- Connects a small Wi-Fi antenna board to the metal back of a laptop lid, so that the back acts as the antenna's ground plane.
- Datum: the board's end edge, x positive over the board; heights from the lid's bare inside face.
- The board's upper face is at 5.5 mm. Its earth patch starts at the end edge and is meant for solder.
- On the lid, conductive adhesive 0.1 mm thick takes the other end. A plastic frame leaves a window there from x = -6.5 to 0.5, 4 mm wide.
- Board and lid move slightly against each other as the temperature changes; the solder must not be strained.
- Two antennas a lid: 400,000 a year.

The link must conduct well, take solder and give a little. Copper foil 0.1 mm thick does all three. It is blanked from strip 3 mm wide and folded twice on a multi-slide, which suits the numbers.

The folded piece is a Z. Its foot reaches 6 mm out from the board's edge and stays inside the frame's window with 0.5 mm to spare at the end and at each side. About 5.3 x 3 mm of it lies flat on the adhesive.

The upright stands 0.3 mm off the board's edge and rises 5.4 mm from the foot's underside to the tab's, which is the board's height less the adhesive. Being thin and free over that height, it bends when board and lid shift, and spares the joint.

The tab lies 3 mm over the earth patch for soldering. Both folds have an inside radius of 0.3 mm, three thicknesses, so the copper doesn't crack.

CAD program (FreeCAD, mm):

```python
"""Antenna foil.

x = 0 is the board's end edge; z = 0 is the foot's underside, 0.1 mm above the lid's inside face.
ANTENNA_Z is the height of the board's underside above the lid's outer face.
"""

import FreeCAD as App
import Part
from FreeCAD import Vector

SHEET = 0.8
BOARD = 0.8
BOND = 0.1
ANTENNA_Z = 5.5
FOIL = 0.1
FOIL_R = 0.3
FOIL_WIDTH = 3
FOIL_TAB = 3
FOIL_FOOT = 6
FRAME_Z = SHEET + BOND
FOIL_HEIGHT = ANTENNA_Z + BOARD - FRAME_Z


def point(x, z):
    return Vector(x, -FOIL_WIDTH / 2, z)


def bend(start, end, centre):
    radius = (start - centre).Length
    middle = (start + end) * 0.5 - centre
    middle.normalize()
    return Part.Arc(start, centre + middle * radius, end).toShape()


near, far, outer = -FOIL_R, -FOIL_R - FOIL, FOIL_R + FOIL
low = point(near - outer, outer)
high = point(near + FOIL_R, FOIL_HEIGHT - FOIL_R)

p = [
    point(-FOIL_FOOT, 0),
    point(near - outer, 0),
    point(near, outer),
    point(near, FOIL_HEIGHT - FOIL_R),
    point(near + FOIL_R, FOIL_HEIGHT),
    point(FOIL_TAB, FOIL_HEIGHT),
    point(FOIL_TAB, FOIL_HEIGHT + FOIL),
    point(far + outer, FOIL_HEIGHT + FOIL),
    point(far, FOIL_HEIGHT - FOIL_R),
    point(far, FOIL + FOIL_R),
    point(far - FOIL_R, FOIL),
    point(-FOIL_FOOT, FOIL),
]
profile = Part.Wire([
    Part.LineSegment(p[0], p[1]).toShape(),
    bend(p[1], p[2], low),
    Part.LineSegment(p[2], p[3]).toShape(),
    bend(p[3], p[4], high),
    Part.LineSegment(p[4], p[5]).toShape(),
    Part.LineSegment(p[5], p[6]).toShape(),
    Part.LineSegment(p[6], p[7]).toShape(),
    bend(p[7], p[8], high),
    Part.LineSegment(p[8], p[9]).toShape(),
    bend(p[9], p[10], low),
    Part.LineSegment(p[10], p[11]).toShape(),
    Part.LineSegment(p[11], p[0]).toShape(),
])
foil = Part.Face(profile).extrude(Vector(0, FOIL_WIDTH, 0))

result = foil
Part.show(result)
```
